Wanted: the washing surface of a floor robot's mop roller. It takes up clean water from jets above, rubs the floor, and is wrung out by a fixed steel edge on every turn.

Datum: the roller's axis. The core is a plastic tube, 35 mm across and 258 mm long, and the whole length shall wash. In work the axis runs 22.5 mm above the floor and can float 3 mm up or down. The wringing edge stands 20.9 mm from the axis. A drip cover closes round the roller with an inner radius of 23.3 mm, and must not rub.

The roller turns at 240 rpm, presses on the floor with about 10 N, and is driven with 0.4 N·m, and for a moment with up to 1.2 N·m when it jams. Water, detergent and grit are normal. The surface must not lift or catch at the edge. 200,000 a year.

The surface must hold water and give it up again under a steel edge, so I use a polyester felt.

Between the core at 17.5 mm and the drip cover at 23.3 mm there are 5.8 mm. A felt of 5 mm brings the roller to 45 mm and leaves 0.8 mm to the cover. It just reaches the floor at the nominal height, and the wringing edge sinks 1.6 mm into it, about a third of its thickness.

At 240 rpm the surface passes the edge with 0.57 m/s, and the drive pulls on it with 0.4 / 0.0225 = 18 N, and with up to 1.2 / 0.0225 = 53 N when the roller jams. A loose or overlapping seam would soon be torn open. The felt is therefore cut flat with a steel-rule die, rolled into a sleeve with its ends butted, and welded along that seam. The sleeve is then glued to the tube over its full 258 mm. A flat blank wastes little material and needs only a cheap die.

The model, in CadQuery:

```python
"""Mop pile."""

import cadquery as cq

MOP_D = 45
PILE = 5
PILE_Y = (9, 267)
MOP_TUBE_R = MOP_D / 2 - PILE


def make_mop_pile():
    """Polyester, with its butt seam welded shut, so that the scraper finds no edge."""
    return (
        cq.Workplane("XY")
        .workplane(offset=PILE_Y[0])
        .circle(MOP_D / 2)
        .circle(MOP_TUBE_R)
        .extrude(PILE_Y[1] - PILE_Y[0])
    )


result = make_mop_pile()
```
